Each gripper has two of these slides, which carry the user's fingers through 13 mm; 3,000 are made a year. Measure x from the inner end and z from the housing's face. The hard-anodised guide is 29.975 ±0.025 mm wide from z 9 to 23, under a 21 mm neck. A wedge's T-shaped wing, 17 mm wide and 4.5 thick on a 7.6 web, 4.7 mm from the wedge's 17 mm wide core, crosses the inner end at 36.5° to z; open, its pulling flank passes x 0.5 at z 1.4. With the slides closed, a fixed sheet covers x 0 to 21.5 down to z 1. Fingers seat at z -1 on two M6 screws at x 28.5 and 52.5, with 10 mm sleeves 4 mm deep. A switch cam, 12.3 mm wide and 5.4 high with an 11.1 mm flag, must adjust along the outer half, on an M3 spindle at y 2.6 from the middle, with a 5 x 2.9 mm collar. A 160 mm finger gives 126 N m; one jaw alone may take 2.1 kN.

It slides, hooks and carries bending, so it is milled from 16MnCr5, case-hardened, ground on the running faces and blackened.

Width over the shoulders is 29.925 ±0.01 mm, for 0.015 to 0.085 mm of play without matching. The length of 59.5 mm spreads the finger's 126 N m: with about 50 mm between the end reactions, each is near 2.5 kN. Grease pockets sit 10 mm apart, less than the stroke, so the strips that they grease overlap. Chamfered ends ride over the grease.

The sloping T-slot leaves a hook 4.5 mm thick behind the wing, with 0.03 mm of play a side. The inner 22 mm is stepped down to z 1.4 and passes under the sheet.

In the back, a pocket 12.5 mm wide narrows to 11.5 at its lips, so the cam can slide along it but not lift out. Behind it, a cross slot 3 mm wide traps the spindle's collar.

The model, in build123d:

```python
"""Base jaw."""

import math
from build123d import *

G18 = 9.73  # G1/8 to ISO 228
CORE = {2: 1.6, 2.5: 2.05, 3: 2.5, 4: 3.3, 5: 4.2, 6: 5, 8: 6.8, G18: 8.8}
POINT = 0.3  # a drill's cone, in diameters
LEAD_IN = 0.3
SLOT_W = 30
LIP_Z = 9
FLOOR_Z = 23
WEDGE_ANGLE = 36.5  # from z
WEDGE_W = 17
WEB_W = 7.6
WING_X, WING_T, HOOK_T = 14, 4.5, 4.5  # the pulling flank at the wedge's top, from the gripper's middle; thicknesses square to it
FLANK_PLAY, WEDGE_GAP = 0.03, 0.2  # a side: on the working flanks, and elsewhere
WEB_R = 0.5
WEDGE_Z = 1.4  # the wedge's top when open
SLOPE = math.tan(math.radians(WEDGE_ANGLE))
JAW_L, JAW_X, JAW_NECK_W, JAW_FACE_Z = 59.5, 13.5, 20.4, -1  # JAW_X: from the gripper's middle to the inner end when open
JAW_CHAMFER, JAW_ROOT_R = 0.5, 0.5
COAT, RUNNING_PLAY = 0.025, 0.025  # the slot's hard anodising, half of which grows outward, and the play a side that it leaves
GUIDE_PLAY = RUNNING_PLAY + COAT / 2
SHOULDER_LEAD_Y, SHOULDER_LEAD_R = 12, 1.7  # the chamfers at the shoulders' ends run out beside the neck
GREASE_D, GREASE_DEPTH, GREASE_Y, GREASE_PITCH, GREASE_COUNT = 2.5, 0.5, 12.8, 10, 4  # closer than the stroke
JAW_STEP_X = 22  # the inner end passes under the fixed sheet
FINGER_X, FINGER_PITCH = 28.5, 24
FINGER_M, FINGER_THREAD, FINGER_DRILL = 6, 12, 13.8
SLEEVE_D = 10
SLEEVE_DEPTH = 4
JAW_W, SHOULDER_Z, JAW_BACK_Z = SLOT_W - 2 * GUIDE_PLAY, LIP_Z + GUIDE_PLAY, FLOOR_Z - GUIDE_PLAY
FINGER_HOLES = [(FINGER_X, 0), (FINGER_X + FINGER_PITCH, 0)]
CAM_SLOT_W, CAM_MOUTH_W, CAM_FLOOR_Z, CAM_SLOT_H = 12.5, 11.5, 15.5, 5.5
CAM_SLOT_X, CAM_SLOT_R = 31, 5.5
CAM_GAP = 0.1
CAM_SCREW_Y = 2.6
CAM_M = 3
CAM_SCREW_END_X = 59
SPINDLE_X = 25.5
SPINDLE_COLLAR_T = 2.9
SPINDLE_SEAT_L = 8.5
SPINDLE_L = CAM_SCREW_END_X - SPINDLE_X
GREASE_POCKETS = [(JAW_L / 2 + (n - (GREASE_COUNT - 1) / 2) * GREASE_PITCH, side * GREASE_Y) for n in range(GREASE_COUNT) for side in (-1, 1)]


def flank(offset, z):
    """The point at height z of the wedge on the plane that lies offset outside its pulling flank."""
    return WING_X + offset / math.cos(math.radians(WEDGE_ANGLE)) + z * SLOPE, z


def sloping_band(inner, outer):
    """The strip between two planes parallel to the wedge's flanks."""
    with BuildSketch() as sketch:
        Polygon(flank(inner, -1), flank(outer, -1), flank(outer, FLOOR_Z), flank(inner, FLOOR_Z), align=None)
    return sketch.sketch


def turned(*profile):
    """A profile of (radius, z) revolved about z."""
    with BuildPart() as part:
        with BuildSketch(Plane.XZ):
            Polygon(*profile, align=None)
        revolve(axis=Axis.Z)
    return part.part


def seat(d, depth, lead_in=LEAD_IN):
    return turned((0, 0), (d / 2 + lead_in, 0), (d / 2, -lead_in), (d / 2, -depth), (0, -depth))


def tapped(m, thread, depth, lead_in=LEAD_IN):
    core = CORE[m]
    return turned((0, 0), (m / 2 + lead_in, 0), (m / 2, -lead_in), (m / 2, -thread), (core / 2, -thread),
                  (core / 2, -depth), (0, -depth - POINT * core))


def on_top(points, z):
    return [Location((x, y, z)) for x, y in points]


def underneath(points, z):
    return [Location((x, y, z), (180, 0, 0)) for x, y in points]


UPWARD = (Align.CENTER, Align.CENTER, Align.MIN)

with BuildPart() as part:
    # Shoulders, chamfered all round
    with BuildSketch(Plane.XY.offset(SHOULDER_Z)) as plan:
        Rectangle(JAW_L, JAW_W, align=(Align.MIN, Align.CENTER))
        chamfer(plan.vertices(), JAW_CHAMFER)
    extrude(amount=JAW_BACK_Z - SHOULDER_Z)
    extrude(plan.sketch, JAW_FACE_Z - SHOULDER_Z)
    with BuildSketch(Plane.YZ) as section:
        Polygon((0, JAW_FACE_Z), (JAW_NECK_W / 2, JAW_FACE_Z), (JAW_NECK_W / 2, SHOULDER_Z),
                (JAW_W / 2, SHOULDER_Z), (JAW_W / 2, JAW_BACK_Z), (0, JAW_BACK_Z), align=None)
        chamfer(section.vertices().group_by(Axis.X)[-1], JAW_CHAMFER)
        fillet(section.vertices().sort_by_distance((JAW_NECK_W / 2, SHOULDER_Z, 0))[0], JAW_ROOT_R)
        mirror(about=Plane.YZ)
    extrude(amount=JAW_L, dir=(1, 0, 0), mode=Mode.INTERSECT)
    with Locations((0, 0, JAW_FACE_Z)):
        Box(2 * JAW_STEP_X, JAW_W, WEDGE_Z - JAW_FACE_Z, align=UPWARD, mode=Mode.SUBTRACT)
    chamfer(part.edges().group_by(Axis.Z)[0], JAW_CHAMFER)

    # The ends of back and shoulders are chamfered too, so that they ride over the grease
    with BuildSketch(Plane.XZ):
        with Locations((0, JAW_BACK_Z), (JAW_L, JAW_BACK_Z)):
            RegularPolygon(JAW_CHAMFER, 4)
    extrude(amount=JAW_W, both=True, mode=Mode.SUBTRACT)
    for x in (JAW_CHAMFER - SHOULDER_LEAD_R, JAW_L - JAW_CHAMFER + SHOULDER_LEAD_R):
        for side in (-1, 1):
            with BuildSketch(Plane.XY.offset(SHOULDER_Z)):
                SlotCenterPoint((x, side * JAW_W / 2), (x, side * SHOULDER_LEAD_Y), 2 * SHOULDER_LEAD_R)
            extrude(amount=2 * JAW_CHAMFER, taper=45, mode=Mode.SUBTRACT)
    with Locations(on_top(GREASE_POCKETS, JAW_BACK_Z) + underneath(GREASE_POCKETS, SHOULDER_Z)):
        Hole(GREASE_D / 2, GREASE_DEPTH)

    # Sloping T-slot, with the cutters' sharp corners: room for the wedge's wing, web and core
    for inner, outer, width in ((-FLANK_PLAY, WING_T + FLANK_PLAY, WEDGE_W), (-FLOOR_Z, 0, WEB_W + 2 * WEB_R), (-FLOOR_Z, -HOOK_T, WEDGE_W)):
        with BuildSketch(Plane.XZ):
            with Locations((-JAW_X, WEDGE_Z)):
                add(sloping_band(inner, outer))
        extrude(amount=width / 2 + WEDGE_GAP, both=True, mode=Mode.SUBTRACT)

    # Finger screws and sleeve seats
    with Locations(underneath(FINGER_HOLES, JAW_FACE_Z)):
        add(seat(SLEEVE_D, SLEEVE_DEPTH), mode=Mode.SUBTRACT)
        add(tapped(FINGER_M, FINGER_THREAD, FINGER_DRILL), mode=Mode.SUBTRACT)

    # Lipped pocket for the switch cam; behind a notched rib, the seat of the spindle's collar
    undercut = (CAM_SLOT_W - CAM_MOUTH_W) / 2
    for grow, height in ((0, FLOOR_Z), (undercut, CAM_SLOT_H)):
        with BuildSketch(Location((JAW_L, 0, CAM_FLOOR_Z))):
            RectangleRounded(2 * (JAW_L - CAM_SLOT_X + grow), CAM_MOUTH_W + 2 * grow, CAM_SLOT_R + grow)
        extrude(amount=height, mode=Mode.SUBTRACT)
    with BuildSketch(Location((SPINDLE_X + SPINDLE_COLLAR_T / 2, CAM_SCREW_Y, CAM_FLOOR_Z))):
        SlotOverall(SPINDLE_SEAT_L, SPINDLE_COLLAR_T + CAM_GAP, rotation=90)
        Rectangle(SPINDLE_L / 2, CAM_M + 2 * CAM_GAP, align=(Align.MIN, Align.CENTER))
    extrude(amount=FLOOR_Z, mode=Mode.SUBTRACT)

result = part.part
```
